The pilot of a helicopter simulator raises and lowers a lever at his left. This part carries the bought switch head and joins it to the pivoting hub. Distances run from the pivot along the lever.

- Hub: a round socket, 20.1 bore, from 30 to 75. An M6 bolt crosses it at 55, parallel to the pivot.
- Switch head: 20.1 bore, slides over the last 40 and ends its seat at 370. An M4 screw fixes it at 356, right across the tube and parallel to the pivot.
- The head's 4 mm cable must run inside and leave just beyond the hub, through a grommet for a 6 mm hole.
- Load: 300 N at 370, up or down.
- Handled daily, indoors. One per simulator, 20 a year.

Both sockets take a 20 mm round and the cable needs a way through, so the part is a length of stock tube: 20 x 3, sawn to 340, drilled, and powder coated between the two sockets. The 14 bore passes the cable, but the head's M4 screw crosses it and leaves 5 on each side for a cable of 4. Once the head is on, nobody can reach the cable there, and pulling it from the hole at 90 does not clear the screw's way, for both holes lie in one line. So the cable is left slack, and a round-nosed 3 mm pin is pushed through both M4 threads until it comes out of the head's far side, which is drilled too; the screw then follows the pin in.

Bending is greatest at the hub's mouth: 300 x (370 - 75) = 88.5 N m on 597 mm³, or 148 MPa. S355 keeps a factor of 2.4; S235 would leave 1.6 for a lever that people lean on.

The cable hole sits at 90, only 15 beyond the hub, where bending is still high. It is therefore drilled in the tube's side, on the neutral axis, and through one wall only. The M6 hole runs the same way.

At the other end the M4 thread is tapped through the 3 mm walls, so the head needs no nut.

CAD program (CadQuery, mm):

```python
"""Collective lever."""

import cadquery as cq

STICK_WALL = 3
HUB_REACH = 75
LEVER_D, LEVER_0, LEVER_1, LEVER_BOLT = 20, 30, 370, 55
LEVER_WIRE, LEAD_HOLE = HUB_REACH + 15, 6

GRIP_SCREW = 14

tube = (
    cq.Workplane("XY", origin=(0, 0, LEVER_0))
    .circle(LEVER_D / 2)
    .circle(LEVER_D / 2 - STICK_WALL)
    .extrude(LEVER_1 - LEVER_0)
)

bolt_hole = cq.Workplane("YZ", origin=(0, 0, LEVER_BOLT)).circle(6.2 / 2).extrude(LEVER_D, both=True)
grip_hole = cq.Workplane("YZ", origin=(0, 0, LEVER_1 - GRIP_SCREW)).circle(4 / 2).extrude(LEVER_D, both=True)

# the lead leaves on the neutral axis
lead_hole = (
    cq.Workplane("YZ", origin=(-LEVER_D / 2, 0, LEVER_WIRE))
    .circle(LEAD_HOLE / 2)
    .extrude(STICK_WALL + 2)
)

result = tube.cut(bolt_hole).cut(grip_hole).cut(lead_hole)
```
